- Keeps rain, splashes and hose water off a cooling fan's filter on the upright side wall of a site machine. Air must pass freely: the fan moves 64 m³/h through a 76 mm opening round a 34 mm hub.
- Datum: the fan's centre on the wall's outer face.
- Filter: 82 mm square and 8 mm thick; its screw heads stand 10.2 mm off the wall.
- Mounting: two studs, 65 mm either side of the datum on a level line. They end 21 mm off the wall and are tapped M5.
- A tyre runs 75 mm from the wall, so cover and screws must stay within 60 mm.
- The filter mat is changed on site, without tools.
- 400 a year.

Water comes from above and from the sides, so the cover is a hood with three closed edges, open only below. It measures 210 × 100 mm and reaches 9 mm past the filter at the top and bottom.

The studs set the depth. The face rests on them at 21 mm, which leaves almost 11 mm over the filter's screw heads. The width follows from the air. The open bottom is 207 × 21 mm, but the filter, 82 × 8 mm, narrows the way past its lower edge to 207 × 21 − 82 × 8 = 3,690 mm², just over the fan's own free area of 3,600 mm². A hood 170 mm wide would cover the filter as well, but would leave only 2,850 mm² there, a fifth less than the fan's, and throttle it.

The flanges are folded back to the wall, so no jet gets in along it. The two upper corners keep slits of almost 3 mm, so that the three bends can be made without tearing or welding; the slits lie well outside the filter. Left open, they would still let a hose jet through to it: from the side, 5° downward is enough. So I have both filled with polyurethane sealant over the flanges' full depth, after coating and before the hood is fitted.

I choose 1.5 mm DC01, laser-cut, bent and powder-coated. Two 5.5 mm holes take hand screws, and the hood lifts away for a filter change. The model below shows the bare sheet, without the sealant in the two corner slits.

CAD program (CadQuery, mm):

```python
"""Vent cover. A hood over the filter, open only below. Its outer face lies on z = 0, the wall and the brief's datum at z = -22.5; +y is up."""

import math

import cadquery as cq

SKIN = 1.5
CLEAR = {3: 3.4, 4: 4.5, 5: 5.5, 6: 6.6, 8: 9, 10: 11, 12: 13.5}  # clearance holes
LID_GAP = 1
VENT_SIZE = (210, 100)  # wide enough for the fan's air to pass the filter's lower edge
HOOD_STUD_L, HOOD_SCREWS, HOOD_RELIEF = 20, 130, 0.4  # sealant fills the slits in the two upper corners; it isn't drawn
HOOD_DEEP = LID_GAP + HOOD_STUD_L + SKIN


def both_ways(half):
    """An outline from its right half."""
    return [*half, *[(-u, *rest) for u, *rest in half[::-1]]]


bend = 2 * SKIN
half, high = VENT_SIZE[0] / 2 - bend, VENT_SIZE[1] / 2
face = both_ways([(half, -high), (half, high - bend)])
diag = math.sqrt(0.5)

hood = cq.Workplane("XY").polyline(face).close().extrude(-SKIN)
for a, b in zip(face, face[1:]):
    run = cq.Vector(*b) - cq.Vector(*a)
    end = cq.Vector(*b) - run.normalized() * HOOD_RELIEF
    flange = (
        cq.Workplane(cq.Plane(origin=end, xDir=run.cross(cq.Vector(0, 0, 1)), normal=run * -1))
        .moveTo(0, 0)
        .threePointArc((bend * diag, bend * diag - bend), (bend, -bend))
        .lineTo(bend, -HOOD_DEEP)
        .lineTo(SKIN, -HOOD_DEEP)
        .lineTo(SKIN, -bend)
        .threePointArc((SKIN * diag, SKIN * diag - bend), (0, SKIN - bend))
        .close()
        .extrude(run.Length - 2 * HOOD_RELIEF)
    )
    hood = hood.union(flange)
hood = hood.rarray(HOOD_SCREWS, 1, 2, 1).hole(CLEAR[5])

result = hood
```
